- First reduction, 50 to 1, in the disc drive of a window robot. It turns a brass pinion at 140 rpm; peak torque on the pair is 0.42 N m, both ways.
- Datum: the pinion's axis; z from the glass.
- Worm: steel, single start, right hand, normal module 0.6, pitch diameter 7 mm, lead angle 4.9°. Its axis crosses at 18.56 mm, at z 43.4, and it is already in place when the wheel goes in from above.
- Pinion: 12 teeth, module 0.8, shift +0.3, 11.7 mm over the tips, top at z 45.4. It runs on a fixed 3 mm pin that goes on up into the lid, and must turn with the wheel.
- Below, another gear ends at z 39.9; above, the lid's boss begins at z 46.7. Radius free: 16.2 mm.
- Greased; 100,000 a year.

The teeth must lean by the worm's 4.9° and run true to the pinion. So an acetal blank is moulded with its bore finished, and the 50 teeth are hobbed while it sits on that bore. They are straight helical teeth without a throat, so the wheel screws itself down into the worm at assembly.

The load is 0.42/0.015 = 28 N, light for teeth 6 mm wide.

The bore is the pinion's own tooth form, a little tight over the tips and 5 mm deep. The pinion's teeth serve as a spline, and no key or insert is needed. A cone at the mouth starts them. The last 1 mm closes over the pinion's top, with a 3.4 mm hole for the pin.

A groove from below, 3.8 mm deep, leaves about 2.1 mm of wall under the worm teeth, round the spline and above, so the blank shrinks evenly.

The model, in FreeCAD:

```python
"""Worm wheel."""

from math import acos, asin, cos, degrees, pi, radians, sin, tan
import FreeCAD as App
import Part
from FreeCAD import Vector

SPUR_M = 0.8
PINION_TEETH = 12
SHIFT = 0.3
WORM_M, WHEEL_TEETH, WORM_D, PRESSURE_ANGLE = 0.6, 50, 7, 20  # normal module
LEAD_ANGLE = degrees(asin(WORM_M / WORM_D))  # of the worm, and the helix angle of its wheel
WORM_AXIAL_M = WORM_M / cos(radians(LEAD_ANGLE))
WHEEL_D = WORM_AXIAL_M * WHEEL_TEETH
WHEEL_BACKLASH = 0.05
IDLER_ANGLE = 36
MOTOR_Z = 43.4
WHEEL_W = 6
PIN_D = 3
WHEEL_Z = MOTOR_Z - WHEEL_W / 2
PINION_TOP = WHEEL_Z + WHEEL_W - 1
PINION_BACKLASH = 0.06
PINION_TURN = IDLER_ANGLE + 180 / PINION_TEETH


def half_section(*points):
    """A profile in the xz plane, to revolve about z."""
    corners = [Vector(x, 0, z) for x, z in points]
    return Part.Face(Part.makePolygon(corners + corners[:1]))


def post(d, root, tip, angle):
    """A round pocket on the z axis, d across at the tip and wider by the draft at the root."""
    height = tip - root
    return Part.makeCone(d / 2 + height * tan(radians(angle)), d / 2, height, Vector(0, 0, root))


def polar(r, angle):
    return Vector(r * cos(radians(angle)), r * sin(radians(angle)), 0)


def gear_outline(module, teeth, shift=0, backlash=0.1, turn=0):
    """Involute teeth with round roots; one tooth points along the angle turn."""
    pitch_r, alpha = module * teeth / 2, radians(PRESSURE_ANGLE)
    base_r, tip_r, root_r = pitch_r * cos(alpha), pitch_r + module * (1 + shift), pitch_r - module * (1.25 - shift)
    foot_r = root_r + 0.2 * module

    def half_angle(r):
        roll = acos(base_r / max(r, base_r))
        return degrees((pi / 2 + 2 * shift * tan(alpha)) / teeth - backlash / (2 * pitch_r) + tan(alpha) - alpha - tan(roll) + roll)

    flank, step = (foot_r, (foot_r + tip_r) / 2, tip_r), 360 / teeth
    edges = []
    for middle in (turn + k * step for k in range(teeth)):
        edges += [Part.Arc(*[polar(r, middle - half_angle(r)) for r in flank]).toShape(),
                  Part.makeLine(polar(tip_r, middle - half_angle(tip_r)), polar(tip_r, middle + half_angle(tip_r))),
                  Part.Arc(*[polar(r, middle + half_angle(r)) for r in flank[::-1]]).toShape(),
                  Part.Arc(polar(foot_r, middle + half_angle(foot_r)), polar(root_r, middle + step / 2), polar(foot_r, middle + step - half_angle(foot_r))).toShape()]
    return Part.Wire(edges)


def worm_wheel_hollows():
    """The spline with its lead-in, the groove that keeps the walls even, and the pin's hole."""
    top = WHEEL_Z + WHEEL_W
    outline = gear_outline(0.995 * SPUR_M, PINION_TEETH, SHIFT, PINION_BACKLASH + 0.02, PINION_TURN)  # 0.06 tight over the tips
    spline = Part.Face(outline.translated(Vector(0, 0, WHEEL_Z))).extrude(Vector(0, 0, PINION_TOP - WHEEL_Z))
    lead_in = post(SPUR_M * (PINION_TEETH - 2.5), WHEEL_Z, WHEEL_Z + 0.8, 70)
    groove = half_section((8, WHEEL_Z), (12.2, WHEEL_Z), (12.1, top - 2.2), (8.1, top - 2.2))
    groove = groove.revolve(Vector(0, 0, 0), Vector(0, 0, 1), 360)
    pin_hole = post(PIN_D + 0.4, PINION_TOP, top, 0.5)
    return spline.multiFuse([lead_in, groove, pin_hole])


def make_worm_wheel():
    """Right-hand helical teeth that lean by the worm's lead angle. It is pressed on the pinion, whose teeth are its spline."""
    twist = degrees(WHEEL_W * tan(radians(LEAD_ANGLE)) / (WHEEL_D / 2))
    teeth = gear_outline(WORM_AXIAL_M, WHEEL_TEETH, 0, WHEEL_BACKLASH, -twist / 2)
    spine = Part.Wire([Part.makeLine(Vector(0, 0, 0), Vector(0, 0, WHEEL_W))])
    helix = Part.makeHelix(360 / twist * WHEEL_W, WHEEL_W, WHEEL_D / 2)
    sweep = Part.BRepOffsetAPI.MakePipeShell(spine)
    sweep.setAuxiliarySpine(helix, True, False)
    sweep.add(teeth)
    sweep.build()
    sweep.makeSolid()
    wheel = sweep.shape().translated(Vector(0, 0, WHEEL_Z))
    return wheel.cut(worm_wheel_hollows())


result = make_worm_wheel()
Part.show(result)
```
